- Joins a balancer's pull rod to a crank pin on a swinging robot arm.
- Datum: the pin's centre.
- Pin: 40 mm, carrying a spherical plain bearing with an outer ring 62 mm across and 22 mm wide. The ring must be held in this piece.
- Rod: 40 mm thick, with its shoulder 72 mm from the pin's centre and an M24 end 28 mm long, of which the first 6 mm is undercut.
- Pull: up to 30 kN along the rod.
- Room: a slot 50 mm wide in the arm. At one end of travel the rod end also dips 12 mm into an 84 mm round recess.
- Outside any seal, in dust and splashes.
- 1,000 needed each year.

The outline is flat, so it is plasma-cut from 40 mm C45 plate, then milled square at the rod's end, bored and tapped. That end is cut 3 mm long for the milling, because the rod's shoulder bears on it and a plasma cut can lean by 1 mm over the thickness. A forging would need a die for an outline that can simply be cut.

The thickness leaves 5 mm on each side in the 50 mm slot. The head has a 40 mm radius. Across the bore the two sides together keep about 770 mm², so 30 kN gives a mean stress of 39 MPa. The shank narrows to 50 mm at the rod, which lets it enter the round recess.

The bearing is pressed in from one face, 0.04 mm tight, against a shoulder left by a 56 mm through bore. That puts its ring in the middle of the thickness, in line with the rod. The M24 thread breaks through into the bearing bore, so it can be tapped right through. The piece is blackened.

The model, in CadQuery:

```python
"""Rod eye. The pin's axis is z, one face lies on z = 0 and the middle of the thickness at z = 20; the rod comes from -X."""

import math
import cadquery as cq

LEAD = 1  # lead-in chamfer
PRESS = 0.04  # off the diameter of the bearing's seat


def polar(r, angle, at=(0, 0)):
    return at[0] + r * math.cos(math.radians(angle)), at[1] + r * math.sin(math.radians(angle))


CRANK_PIN_D = 40
EYE_SHOULDER = -72
ROD_EYE_R, ROD_EYE_T = 40, 40
EYE_BEARING = (CRANK_PIN_D, 53, 62, 28, 22)
CORNER_R = 5


def rod_eye_outline():
    """The taut outline round the eye and the shoulder's two corners."""
    corner = (EYE_SHOULDER + CORNER_R, 20)
    leave = math.degrees(math.atan2(corner[1], corner[0]) - math.acos((ROD_EYE_R - CORNER_R) / math.hypot(*corner)))
    eye_x, eye_y = polar(ROD_EYE_R, leave)
    corner_x, corner_y = polar(CORNER_R, leave, corner)
    return (
        cq.Workplane("XY")
        .moveTo(eye_x, eye_y)
        .lineTo(corner_x, corner_y)
        .tangentArcPoint((EYE_SHOULDER, corner[1]), relative=False)
        .lineTo(EYE_SHOULDER, -corner[1])
        .tangentArcPoint((corner_x, -corner_y), relative=False)
        .lineTo(eye_x, -eye_y)
        .threePointArc((ROD_EYE_R, 0), (eye_x, eye_y))
        .close()
    )


blank = rod_eye_outline().extrude(ROD_EYE_T)

# bore and bearing seat
part = (
    blank.faces(">Z")
    .workplane(origin=(0, 0, ROD_EYE_T))
    .cboreHole(56, EYE_BEARING[2] - PRESS, (ROD_EYE_T + EYE_BEARING[4]) / 2)
    .faces(">Z")
    .edges(cq.selectors.RadiusNthSelector(1))
    .chamfer(LEAD)
)

# rod thread
rod_thread = cq.Workplane("YZ", origin=(EYE_SHOULDER, 0, ROD_EYE_T / 2)).circle(24 / 2).extrude(44)

result = part.cut(rod_thread)
```
